Two parallel Ø60 spindles, 81 mm apart, turn and slide out of a bending head, and this cover guides their front ends. Each needs two bronze bushes 60 x 70 x 20 and, outermost, a wiper 60 x 70 x 7. Measure from the head's flat front face. Tools on the spindles come down to 82 mm above it. An arm nose of 89 mm radius swings over the cover from 16 mm up, about an axis 141.5 mm behind the spindles' common line. Two Ø8 dowels stand 12 mm out of the face, 124.7 mm apart, parallel to that line and 57 mm in front of it. Round the spindles the face is a rim, 52 to 68 mm from their axes, with nine M5 threads 13 mm deep: four round each axis, 61 mm from it, at 0, 42, 78 and 112 degrees from straight ahead towards its own side, and one midway between the spindles, 61 mm in front of their line. Bending pushes a spindle sideways with about 1.5 kN, 148 mm above the face; its third bush is 43 mm below. Scale falls on the cover. Forty a year.

The bushes want length, but the tools above and the swinging nose behind leave little room. I make a low flange, 12 mm thick so that it passes under the nose, with two bosses rising to 76 mm, 6 below the tools.

Each boss is bored Ø69.96 to a depth of 47 mm for wiper and bushes, above a Ø64 shoulder. The front bushes take about 1.5 x 191/92 = 3.1 kN. On 60 x 40 mm that is 1.3 MPa, so aluminium walls of some 11 to 15 mm beside the bushes are ample. A web joins the bosses.

A356 sand casting gives this shape with drafted sides and stock on both faces, and suits 40 a year. One dowel enters a round hole and the other a slot 8.04 wide and 9 long, so an error in spacing cannot jam them. Nine M5 screws hold the flange.

The model, in build123d:

```python
"""Spindle cover. The head's front face is z = -148, and the cover rises from it along +z; the arm nose swings about the z axis."""

import functools
import math
from build123d import *

CLEARANCE = {3: 3.4, 4: 4.5, 5: 5.5, 6: 6.6, 8: 9, 10: 11, 12: 13.5, 16: 17.5}
SPOT_FACE = {5: 9.5, 6: 11, 8: 15, 10: 18, 12: 20}
PLAY = 0.04  # a slot is so much wider than its dowel
PRESS = 0.04  # a seat is so much under what is pressed into it
LEAD = 0.5  # lead-in chamfer
DOWEL_FLOAT = 0.5  # a slot holds its dowel across, and lets it lie so far off either way along
BEND_MODULE = 3
SPINDLE_Z = 27
SPINDLE_X, SPINDLE_Y = 141.5, BEND_MODULE * SPINDLE_Z / 2
SPINDLES = [(SPINDLE_X, -SPINDLE_Y), (SPINDLE_X, SPINDLE_Y)]
HEAD_FRONT = -148
LOBE_R = 69
BOSS_TOP = -72
SPINDLE_BOSS_R = 50
COVER_FLANGE_T = 12
COVER_DOWEL_D = 8  # pressed into the housing; in the spindle cover one stands in a slot, and one in a hole
SPINDLE_BUSH_D = 70
SPINDLE_BUSH_L = 20
BUSH_SHOULDER_D = 64
WIPER_W = 7
DOWN = (Align.CENTER, Align.CENTER, Align.MAX)


def ring(radius, angles, centre=(0, 0)):
    return [(centre[0] + radius * math.cos(math.radians(a)), centre[1] + radius * math.sin(math.radians(a))) for a in angles]


def on_lobes(radius, angles):
    return [p for (x, y) in SPINDLES for p in ring(radius, [math.copysign(a, y) for a in angles], (x, y))]


COVER_SCREW_SPOTS = on_lobes(61, (0, 42, 78, 112)) + [(SPINDLE_X + 61, 0)]
COVER_DOWELS = COVER_SLOT_AT, COVER_HOLE_AT = on_lobes(61, (21,))


def seats(points, z=0, way=1):
    """Places on the level z that look up, or down."""
    return [Location((x, y, z), (0 if way > 0 else 180, 0, 0)) for x, y in points]


def rounded(*points):
    """A face through corners (x, y) or (x, y, radius)."""
    edges, ends = [], []
    for before, corner, after in zip(points[-1:] + points[:-1], points, points[1:] + points[:1]):
        at = Vector(*corner[:2])
        a, b = (Vector(*before[:2]) - at).normalized(), (Vector(*after[:2]) - at).normalized()
        radius, half = corner[2] if len(corner) > 2 else 0, math.radians(a.get_angle(b)) / 2
        reach = radius / math.tan(half) if radius else 0
        ends.append((at + a * reach, at + b * reach))
        if radius:
            edges.append(Edge.make_three_point_arc(ends[-1][0], at + (a + b).normalized() * (radius / math.sin(half) - radius), ends[-1][1]))
    edges += [Edge.make_line(a[1], b[0]) for a, b in zip(ends, ends[1:] + ends[:1]) if (a[1] - b[0]).length > 1e-6]
    face = Face(Wire.combine(edges)[0])
    return face if face.normal_at().Z > 0 else -face


def panel(x0, x1, y0, y1, radius=0):
    return rounded((x0, y0, radius), (x1, y0, radius), (x1, y1, radius), (x0, y1, radius))


def turned(*points, at=(0, 0), mode=Mode.ADD):
    """Revolves a profile of (radius, z) about an upright axis."""
    revolve(Pos(*at, 0) * (Plane.XZ * rounded(*points)), Axis((*at, 0), (0, 0, 1)), mode=mode)


def bore(places, d, depth, lead=0):
    with Locations(*places):
        Cylinder(d / 2, depth, align=DOWN, mode=Mode.SUBTRACT)
        if lead:
            Cone(d / 2, d / 2 + lead, lead, align=DOWN, mode=Mode.SUBTRACT)


def slot_outline(d, lead=0):
    half, reach = (d + PLAY) / 2 + lead, d / 2 + DOWEL_FLOAT + lead
    return panel(-half, half, -reach, reach, half)


def dowel_slot(places, d, depth):
    """It runs along y, and has a lead-in."""
    for place in places:
        extrude(place * slot_outline(d), amount=-depth, mode=Mode.SUBTRACT)
        loft([place * slot_outline(d, LEAD), place * Pos(0, 0, -LEAD) * slot_outline(d)], ruled=True, mode=Mode.SUBTRACT)


def counterbore(places, size, depth, sunk):
    bore(places, CLEARANCE[size], depth)
    bore(places, SPOT_FACE[size], sunk)


def twin_outline(radius):
    return panel(SPINDLE_X - radius, SPINDLE_X + radius, -SPINDLE_Y - radius, SPINDLE_Y + radius, radius)


@functools.cache
def spindle_cover_skin():
    """The casting, with stock on both faces."""
    top = HEAD_FRONT + COVER_FLANGE_T
    with BuildPart() as cover:
        loft([Pos(0, 0, HEAD_FRONT - 3) * twin_outline(LOBE_R), Pos(0, 0, top - 2) * twin_outline(LOBE_R - 0.5), Pos(0, 0, top) * twin_outline(LOBE_R - 2)], ruled=True)
        for spindle in SPINDLES:
            turned((0, top), (SPINDLE_BOSS_R + 5, top), (SPINDLE_BOSS_R + 1, top + 2, 6), (SPINDLE_BOSS_R - 3, BOSS_TOP - 3, 8), (SPINDLE_BOSS_R - 8, BOSS_TOP + 3), (0, BOSS_TOP + 3), at=spindle)
        loft([Pos(SPINDLE_X, 0, top) * panel(-46, 46, -SPINDLE_Y, SPINDLE_Y), Pos(SPINDLE_X, 0, BOSS_TOP - 4) * panel(-40, 40, -SPINDLE_Y, SPINDLE_Y)])
    return cover.part


skin = spindle_cover_skin()
with BuildPart() as cover:
    add(skin)
    split(bisect_by=Plane.XY.offset(HEAD_FRONT))
    split(bisect_by=Plane.XY.offset(BOSS_TOP), keep=Keep.BOTTOM)
    bore(seats(SPINDLES, BOSS_TOP), BUSH_SHOULDER_D, BOSS_TOP - HEAD_FRONT)
    bore(seats(SPINDLES, BOSS_TOP), SPINDLE_BUSH_D - PRESS, WIPER_W + 2 * SPINDLE_BUSH_L, LEAD)
    counterbore(seats(COVER_SCREW_SPOTS, HEAD_FRONT + COVER_FLANGE_T), 5, COVER_FLANGE_T, 3)
    bore(seats([COVER_HOLE_AT], HEAD_FRONT, -1), COVER_DOWEL_D, COVER_FLANGE_T, LEAD)
    dowel_slot(seats([COVER_SLOT_AT], HEAD_FRONT, -1), COVER_DOWEL_D, COVER_FLANGE_T)

result = cover.part
```
